Along the right side of a switchgear truck runs a rail whose ledge lifts the cubicle's shutters. This bracket holds the rail's front part off the truck's wall. From the truck's centre plane, the wall's outer face is at 380 mm and the rail's inner face at 443 mm. The rail has M8 studs pointing inward, 310 mm above the ground and 62 and 315 mm behind the truck's front; their nuts must be reachable. Two 20 mm struts cross the same space with their axes 333 mm up, 54 and 325 mm back. A wheel carrier lies below, with its top at 190 mm. The shutters press down with up to 200 N on the ledge, whose tip is at 506 mm. The truck is used indoors, and 600 are built a year.

The bracket has to bridge 63 mm, give the wall a long weld and offer the rail a flat face. A Z folded from 4 mm S235 does all three with two bends: one leg down the wall, a level web, and one leg up against the rail.

It is 293 mm long, which takes in both studs. With the load at the ledge's tip, 200 N × 122 mm bends the web at the wall; over the full length that is about 31 MPa, and twice that if only half the length works.

The outer leg stops 322 mm up, 1 mm under the struts. Its 9 mm holes leave the M8 studs some room for welding error. Between the wall and the outer leg there are 59 mm for nuts and a spanner. The piece is laser-cut, folded, welded on and painted with the frame.

The part in CadQuery (millimetres):

```python
"""Right rail bracket."""

import cadquery as cq

WALL = 4
CASE_X = 380
RAIL_X = 447
RAIL_Y = (42, 636)
RAIL_Z = (283, 343)
RAIL_STUDS = [(62, 310), (315, 310)]

END_Y = 335
SHELF_Z = RAIL_Z[0] - 3

# The section of bent sheet, drawn in x, z
bracket = (
    cq.Workplane("XZ", origin=(0, RAIL_Y[0], 0))
    .polyline([
        (CASE_X + WALL, 236),
        (CASE_X + WALL, SHELF_Z),
        (RAIL_X - WALL, SHELF_Z),
        (RAIL_X - WALL, 322),
        (RAIL_X - 2 * WALL, 322),
        (RAIL_X - 2 * WALL, SHELF_Z + WALL),
        (CASE_X, SHELF_Z + WALL),
        (CASE_X, 236),
    ])
    .close()
    .extrude(-(END_Y - RAIL_Y[0]))
)

# Bends: inside radius WALL, outside radius 2 * WALL
for x, z, radius in [
    (CASE_X + WALL, SHELF_Z, WALL),
    (CASE_X, SHELF_Z + WALL, 2 * WALL),
    (RAIL_X - 2 * WALL, SHELF_Z + WALL, WALL),
    (RAIL_X - WALL, SHELF_Z, 2 * WALL),
]:
    middle = (x, (RAIL_Y[0] + END_Y) / 2, z)
    bracket = bracket.edges(cq.selectors.NearestToPointSelector(middle)).fillet(radius)

# Rail stud holes
studs = (
    cq.Workplane("YZ", origin=(RAIL_X - 2 * WALL, 0, 0))
    .pushPoints(RAIL_STUDS)
    .circle(9 / 2)
    .extrude(2 * WALL)
)

result = bracket.cut(studs)
```
